The tilting deck of a 420 kg trolley rests on two of these rails. From the hinge axis, the deck sheet's underside is 19 mm above. A hinge sleeve 29.8 mm in diameter crosses the rail on the axis, and a front rail begins 620 mm ahead. A post for the load frame, 30 mm wide, stands on the rail from 18 mm behind the axis to 52 mm ahead. Deck studs M6 with 7.5 mm flanges come down 288 and 468 mm ahead, and take flange nuts 14.2 mm across. On the floor, the hinge pulls the rail down with 3.2 kN while a floor wheel's arm pushes up with 5.7 kN on a block welded under the rail, 105 mm ahead. When lifting, 2,060 N may stand midway between hinge and front rail. 600 a year, used outdoors.

The rail is a beam that must also hold a hinge sleeve within a low deck. Square tube of 40 × 40 × 3 mm in S355 takes the 30 mm hole through both sides, and the sleeve is welded into it. The tube is 642 mm long: it reaches the front rail, and runs 22 mm behind the hinge so that the whole post stands on it.

On the floor the moment is 3.2 kN × 105 mm = 336 N m, or about 70 MPa. When lifting it is 2,060 × 0.62 / 4 = 320 N m, close to a nut's hole, where the net section gives about 100 MPa.

Each stud passes a 10 mm hole in the top wall, with room round its flange. A 20 mm hole below lets the nut in, so it clamps the top wall alone and cannot crush the tube. Sawing needs no tooling; the stud holes are drilled from a template after welding, and the rail is powder coated.

The model, in build123d:

```python
"""Deck side rail. The front is at -y; the hinge axis lies at y = 8, and 1 above the tube's middle, which is at z = 0."""

from build123d import *

UP = (Align.CENTER, Align.CENTER, Align.MIN)
DECK_Z = 200
DECK_T = 3
HINGE = (8, 178)
HINGE_SLEEVE = (30, 48.4)
DECK_TUBE = 40
DECK_WALL = 3
SIDE_RAIL_Y = (-612, 30)
SIDE_STUDS_Y = (-280, -460)
STUD_HOLE = 10
NUT_HOLE = 20
DECK_UNDER = DECK_Z - DECK_T
DECK_RAIL_Z = DECK_UNDER - DECK_TUBE / 2


def box_tube(w, h, wall):
    with BuildSketch() as sketch:
        RectangleRounded(w, h, wall + 1.5)
        RectangleRounded(w - 2 * wall, h - 2 * wall, 1.5, mode=Mode.SUBTRACT)
    return sketch.sketch


def holes(d, depth, along, *points, sink=0):
    """Holes from these points, countersunk to the diameter sink."""
    with Locations(*[Plane(p, z_dir=along) for p in points]):
        Cylinder(d / 2, depth, align=UP, mode=Mode.SUBTRACT)
        if sink:
            Cone(sink / 2, d / 2, (sink - d) / 2, align=UP, mode=Mode.SUBTRACT)


def stud_holes(*points):
    """A deck stud comes through the top wall, with 1.2 of room round its flange, and its nut through the bottom one."""
    holes(STUD_HOLE, DECK_WALL, (0, 0, -1), *[(*p, DECK_TUBE / 2) for p in points])
    holes(NUT_HOLE, DECK_WALL, (0, 0, 1), *[(*p, -DECK_TUBE / 2) for p in points])


with BuildPart() as rail:
    extrude(Plane.XZ.offset(-SIDE_RAIL_Y[1]) * box_tube(DECK_TUBE, DECK_TUBE, DECK_WALL), SIDE_RAIL_Y[1] - SIDE_RAIL_Y[0])
    holes(HINGE_SLEEVE[0], DECK_TUBE, (1, 0, 0), (-DECK_TUBE / 2, HINGE[0], HINGE[1] - DECK_RAIL_Z))
    stud_holes(*[(0, y) for y in SIDE_STUDS_Y])

result = rail.part
```
